Inside a furnace's control column, about 6 kg of switchgear hangs on one upright panel. Measure from its centre, u to the front and v up. Two uprights, welded into the column, carry it with M5 threads at u ±145, v 0 and ±500. The column's inside reaches 190 mm to the rear and 578 mm up and down.

M4 fixings:
- three device rails at v -450, -270 and 110, u ±90
- heat sinks at u -70, 0 and 70, v -80, each at (-26, -45) and (26, 45) from its centre
- wire ducts at u ±122, v 0 and ±440
- servo drive at u -72, v 240 and 400
- cable brackets at u 72 and 81, v 45, 231 and 385

A circuit board at (30, 320) stands on a 110 x 80 pattern. Three earth points lie at v -515, u -110, -30 and 90. All devices are fitted from the front, on the bench. Sixty panels a year.

Everything must go on from one face before the panel enters the column, so the plate itself carries the threads. It is 2 mm galvanised sheet, laser cut and tapped, with no bends. Two millimetres give an M4 almost three turns, enough for devices of under 1 kg each. The zinc leaves a conductive surface for the earth connections and saves a coating.

The outline is 320 x 1,060 mm. That puts 15 mm of sheet outside the upright screws and 30 mm beyond the end ones, and stays clear of the column walls. Corners have a 4 mm radius.

The six fixing holes are 6.5 mm for M5, since the uprights are welded in and their threads wander. The board gets four 4.2 mm holes for pressed-in standoffs, and the earth points 5 mm holes for pressed-in studs.

The model, in build123d:

```python
"""Mounting plate."""

from build123d import *

SHEET = 2
WIDE = {3: 4, 4: 5.5, 5: 6.5, 6: 8, 8: 10}  # across bends and welds
Z = Vector(0, 0, 1)
BOTH = (-1, 1)
PLATE = (320, 1060)
PLATE_SCREWS = [(s * 145, v) for s in BOTH for v in (-500, 0, 500)]
DUCT_U = 122
DUCT_SCREWS = (-440, 0, 440)
DIN_RAILS = (-450, -270, 110)
DIN_SCREWS = (-90, 90)
LANES = (-380, -160, 20, 200, 440, -515)
LOOM_BRACKETS = [(93, v) for v in (45, 231, 385)]
LOOM_SCREWS = [(-12, 0), (-21, 0)]
SINKS = [(u, -80) for u in (-70, 0, 70)]
SINK_SCREWS = [(-26, -45), (26, 45)]
SERVO_DRIVE_AT, SERVO_DRIVE_SCREWS = (-72, 320), [(0, -80), (0, 80)]
BOARD = (120, 90, 1.6)
BOARD_AT = (30, 320)
BOARD_SCREWS = [(a * (BOARD[0] / 2 - 5), b * (BOARD[1] / 2 - 5)) for a in BOTH for b in BOTH]
EARTH_STUDS = [(u, LANES[-1]) for u in (-110, -30, 90)]  # cord, control terminals, chamber
UPWARD = (Align.CENTER, Align.CENTER, Align.MIN)
CUT = Mode.SUBTRACT


def slab(w, h, z0, z1, r=0, at=((0, 0),), mode=Mode.ADD):
    """Rectangles with corners of radius r, from z0 to z1."""
    with BuildSketch(Plane.XY.offset(z0)) as outline:
        with Locations(*at):
            RectangleRounded(w, h, r) if r else Rectangle(w, h)
    extrude(outline.sketch, z1 - z0, mode=mode)


def rods(starts, way, d, length, mode=Mode.ADD):
    with Locations(*[Plane(start, z_dir=way) for start in starts]):
        Cylinder(d / 2, length, align=UPWARD, mode=mode)


def disc(d, z0, z1, at=((0, 0),), mode=Mode.ADD):
    rods([(x, y, z0) for x, y in at], Z, d, z1 - z0, mode)


def bore(d, z0, z1, at=((0, 0),)):
    disc(d, z0, z1, at, CUT)


def around(centres, pattern):
    return [(x + u, y + v) for x, y in centres for u, v in pattern]


tapped = [*around([(0, v) for v in DIN_RAILS], [(u, 0) for u in DIN_SCREWS]), *around(SINKS, SINK_SCREWS),
          *[(s * DUCT_U, v) for s in BOTH for v in DUCT_SCREWS], *around([SERVO_DRIVE_AT], SERVO_DRIVE_SCREWS), *around(LOOM_BRACKETS, LOOM_SCREWS)]
with BuildPart() as p:
    slab(*PLATE, -SHEET, 0, 4)
    bore(WIDE[5], -SHEET, 0, PLATE_SCREWS)
    bore(4, -SHEET, 0, tapped)
    bore(4.2, -SHEET, 0, around([BOARD_AT], BOARD_SCREWS))
    bore(5, -SHEET, 0, EARTH_STUDS)

result = p.part
```
